We need the cross-piece that closes the front of a tool chest above its drawers. It carries the lock and two latches, and stands up inside the shut lid, which the hinge locates. Measure from the rear faces of the front posts, the chest's centreline and the shoulder on which the lid stands.

- Posts cover the piece's ends from 217 mm outward; the end panels are 508.4 apart inside.
- The end panels' rims are 10 high, 496 apart outside, and start 9.6 behind the posts.
- The lid's front wall, 1 mm thick, comes down flush with the posts' rear faces and stops 0.5 above the shoulder.
- Tray flange: against the piece's rear, 41 to 52 below the shoulder.
- Top drawer: 63 below.
- Lock: 27 below, on the centreline, 19 mm body with upright flats 16 apart. Its cam turns 11.1 behind the posts.
- Latches: 3 mm rivets at 165 and 199 each side, 10 below. Each latch pulls up with 200 N, at worst 400.

Hands reach over the top edge all day. 25,000 a year.

One strip of 0.8 mm DC01 can do all of this if its section is folded to suit: a front wall 60 high, a shoulder on top and a rim behind it. At 25,000 a year it runs in a progressive die, and it is powder coated after welding.

The rim stands 7 mm behind the front face. That leaves 6 mm to the inside of the lid's wall, and 1.7 between the rim's rear and the cam. It is 10 high, like the rims of the ends, and its top is hemmed inward to 2.4 thick so that no raw edge meets a hand. Rim and shoulder stop at 496 long to meet the end panels' rims, while the wall runs on to 506.8 behind the posts for welding.

A 13 mm flange along the bottom stiffens the wall against the latches' pull and stays 3 mm above the top drawer. The lock hole is 19.4 x 16.4, whose flats keep the lock from turning. Four holes of 3.3 take the latches' rivets.

CAD program (CadQuery, mm):

```python
"""Rail.

x = 0 is the chest's centreline. y = 0 is the front face of the posts, 0.8 ahead of their rear faces, and y runs to the rear.
z = 0 is the chest's underside, 300 below the shoulder.
"""

import cadquery as cq

T = 0.8
B = 2 * T
HEM, HEM_LEG, LAP = 3 * T, 5, 14  # open hem, and the rear edge of the bottom flange, from the posts' front
SMALL_HOLE = 3.3
W = 510
H = 300
X = W / 2
RAIL_Z = 240
RIM_IN = 7
RIM_H = 10
LOCK_Z = 273
LOCK_D = 19
LOCK_FLATS = 16
LATCH_X = 182
LATCH_Z = 280
LATCH_RIVET = 17
BASE_RIVET_Z = 10

# Section from the rim's free edge, over the shoulder and down the wall to the bottom flange.
# Hands reach over the rim, so it is hemmed inside
top = H + RIM_H
inset = T + RIM_IN
bend_z = top - HEM / 2

body = (
    cq.Workplane("YZ")
    .moveTo(inset + HEM, top - HEM_LEG)
    .lineTo(inset + HEM, bend_z)
    .tangentArcPoint((-HEM, 0))
    .lineTo(inset, H + T)
    .tangentArcPoint((-T, -T))
    .lineTo(T + B, H)
    .tangentArcPoint((-B, -B))
    .lineTo(T, RAIL_Z + B)
    .tangentArcPoint((B, -B))
    .lineTo(LAP, RAIL_Z)
    .lineTo(LAP, RAIL_Z + T)
    .lineTo(T + B, RAIL_Z + T)
    .tangentArcPoint((-T, T))
    .lineTo(B, H - B)
    .tangentArcPoint((T, T))
    .lineTo(inset - T, H - T)
    .tangentArcPoint((B, B))
    .lineTo(inset + T, bend_z)
    .tangentArcPoint((T, 0))
    .lineTo(inset + HEM - T, top - HEM_LEG)
    .close()
    .extrude(X - B, both=True)
)

# The rim stops short of both ends
rim_ends = (
    cq.Workplane("XZ", origin=(0, LAP, 0))
    .pushPoints([(x, H + RIM_H / 2) for x in (RIM_IN / 2 - X, X - RIM_IN / 2)])
    .rect(RIM_IN, RIM_H + 2 * B)
    .extrude(LAP)
)

# Lock hole with two flats
lock_hole = (
    cq.Workplane("XZ", origin=(0, LAP, LOCK_Z))
    .circle((LOCK_D + 0.4) / 2)
    .extrude(LAP)
    .intersect(
        cq.Workplane("XZ", origin=(0, LAP, LOCK_Z))
        .rect(LOCK_FLATS + 0.4, LOCK_D + 1.4)
        .extrude(LAP)
    )
)

# Rivet holes of the two latches
rivet_holes = (
    cq.Workplane("XZ", origin=(0, LAP, LATCH_Z + BASE_RIVET_Z))
    .pushPoints([(x + dx, 0) for x in (-LATCH_X, LATCH_X) for dx in (-LATCH_RIVET, LATCH_RIVET)])
    .circle(SMALL_HOLE / 2)
    .extrude(LAP)
)

result = body.cut(rim_ends).cut(lock_hole).cut(rivet_holes)
```
